The magnets and circuit board of a levitated turbopump hang below its 155 mm base and need a vacuum-tight enclosure, 1,000 a year. Measured down from the base's underside, it surrounds a 104 mm column flange to 8 mm, six 7 mm screw heads on a 94 mm circle to 12 mm, and an 84 mm yoke to 31 mm with leads looped round it. It meets four M5 threads on a 136 mm circle in the base; a 121.8 mm cover, 4 mm thick with a 95 mm boss, seated at 46 mm by four M4 screws on a 110 mm circle; a connector block 88 × 45 mm with its own O-ring groove, 61 × 37 mm inside, centred at 23.5 mm and 63.5 mm from the axis, with four M5 screws at 70 × 33 mm; and, opposite, a G1/8 purge plug with a 13.5 mm sealing ring. Joints use 2 mm O-ring cord, against outside air pressure and an 80 °C bake-out.

Three sealed joints and a purge port have to fit round a room whose contents are given. I turn the body from 6061-T6, which can stay bare in vacuum, then mill the flat, window and holes.

The room is 94 mm across, which leaves 5 mm round the yoke for leads. Its top 14 mm opens to 104.2 mm, so the column flange fits and its screw heads have 2 mm below them.

Both round seals lie in open rebates 1.5 mm deep, which squeeze the cord by a quarter. The column flange and the cover's boss form their inner walls, so no narrow groove has to be cut.

Screws, not pressure, set the thick wall: the M5 holes must pass outside the seals, while the outside air presses with only 0.1 MPa. The block's flat comes out 89 mm wide. Behind it a 55 × 32 mm window passes the wiring, and its 6.5 mm corners admit a 12 mm cutter. An 18 mm spot face seats the purge seal. Four shallow grooves run round the outside.

The part in CadQuery (millimetres):

```python
"""Bottom section. Heights run up from its underside; the base's underside is at z = 50."""

import cadquery as cq

PITCH = {2.5: 0.45, 3: 0.5, 4: 0.7, 5: 0.8, 8: 1.25}  # metric coarse threads
CLEAR = {2.5: 2.9, 3: 3.4, 4: 4.5, 5: 5.5, 8: 9}
TAP = {"cooler": 7, "port": 9.5, "casing": 10, "column": 7.5, "block": 12.5, "cover": 9.5,  # thread depths
       "upper retainer": 6.5, "lower retainer": 4.5, "board": 6.5, "rotor": 11, "balance": 6}
PLAY = 0.2
SEAL_W = 2.7
SEAL_H = 1.5
BODY_D, JOINT_EDGE = 155, 1.5
RIB_PITCH, RIB_R, RIB_DEPTH = 9, 2.5, 1.8
FOOT_RIBS = [13.5 + RIB_PITCH * k for k in range(4)]
BASE_Z = 50
FOOT_FLAT = 63.5
ROOM_D, ROOM_STEP, WINDOW_W, WINDOW_H, WINDOW_R = 94, 36, 55, 32, 6.5
FOOT_BOLTS, FOOT_SINK = (136 / 2, 45, 360, 4), 8
COVER_D, COVER_T, COVER_BOSS, COVER_BOLTS = 122, 4, 95, (110 / 2, 45, 360, 4)
PURGE_Z, PURGE_FACE, PURGE_SPOT = 27, 75, 18
PURGE_D = 9.728
PURGE_CORE = 8.8
PURGE_L = 10
BLOCK_Z = 26.5
BLOCK_BOLTS = (70, 33, 2, 2)
HEAD_BORE = 10
COLUMN_FLANGE = 104


def half_section(*corners):
    """The outline of a turned piece, as (diameter, height)."""
    return cq.Workplane("XZ").polyline([(d / 2, z) for d, z in corners]).close()


def rib_grooves(heights):
    return (
        cq.Workplane("XZ")
        .pushPoints([(BODY_D / 2 - RIB_DEPTH + RIB_R, z) for z in heights])
        .circle(RIB_R)
        .revolve(360, (0, 0, 0), (0, 1, 0))
    )


def block_face():
    return cq.Workplane("XZ", origin=(0, -FOOT_FLAT, BLOCK_Z))


def purge_seat():
    return cq.Workplane("ZX", origin=(0, PURGE_FACE, PURGE_Z))


def tapped(places, size, depth):
    thread = places.circle(size / 2).extrude(-depth)
    drill = places.circle((size - PITCH[size]) / 2).extrude(-(depth + 2 * PITCH[size]))
    return thread.union(drill)


low_seal, top_seal, seat = COVER_BOSS + 2 * SEAL_W, COLUMN_FLANGE + 2 * SEAL_W, COLUMN_FLANGE + PLAY
foot = (
    half_section(
        (COVER_D, 0), (BODY_D - 2 * JOINT_EDGE, 0), (BODY_D, JOINT_EDGE),
        (BODY_D, BASE_Z - JOINT_EDGE), (BODY_D - 2 * JOINT_EDGE, BASE_Z),
        (top_seal, BASE_Z), (top_seal, BASE_Z - SEAL_H), (seat, BASE_Z - SEAL_H), (seat, ROOM_STEP),
        (ROOM_D, ROOM_STEP), (ROOM_D, COVER_T + SEAL_H), (low_seal, COVER_T + SEAL_H),
        (low_seal, COVER_T), (COVER_D, COVER_T))
    .revolve(360, (0, 0, 0), (0, 1, 0))
    .cut(rib_grooves(FOOT_RIBS))
)

foot = foot.cut(block_face().rect(BODY_D, BODY_D).extrude(BODY_D))
foot = foot.cut(tapped(block_face().rarray(*BLOCK_BOLTS), 5, TAP["block"]))
window = block_face().rect(WINDOW_W, WINDOW_H).extrude(-FOOT_FLAT).edges("|Y").fillet(WINDOW_R)
foot = foot.cut(window)

foot = (
    foot
    .cut(purge_seat().circle(PURGE_SPOT / 2).extrude(PURGE_L))
    .cut(purge_seat().circle(PURGE_D / 2).extrude(-PURGE_L))
    .cut(purge_seat().circle(PURGE_CORE / 2).extrude(-PURGE_FACE))
)

foot = (
    foot.copyWorkplane(cq.Workplane("YX"))
    .polarArray(*FOOT_BOLTS)
    .cboreHole(CLEAR[5], HEAD_BORE, FOOT_SINK)
)
cover_bolts = cq.Workplane("YX", origin=(0, 0, COVER_T)).polarArray(*COVER_BOLTS)
foot = foot.cut(tapped(cover_bolts, 4, TAP["cover"]))

result = foot
```
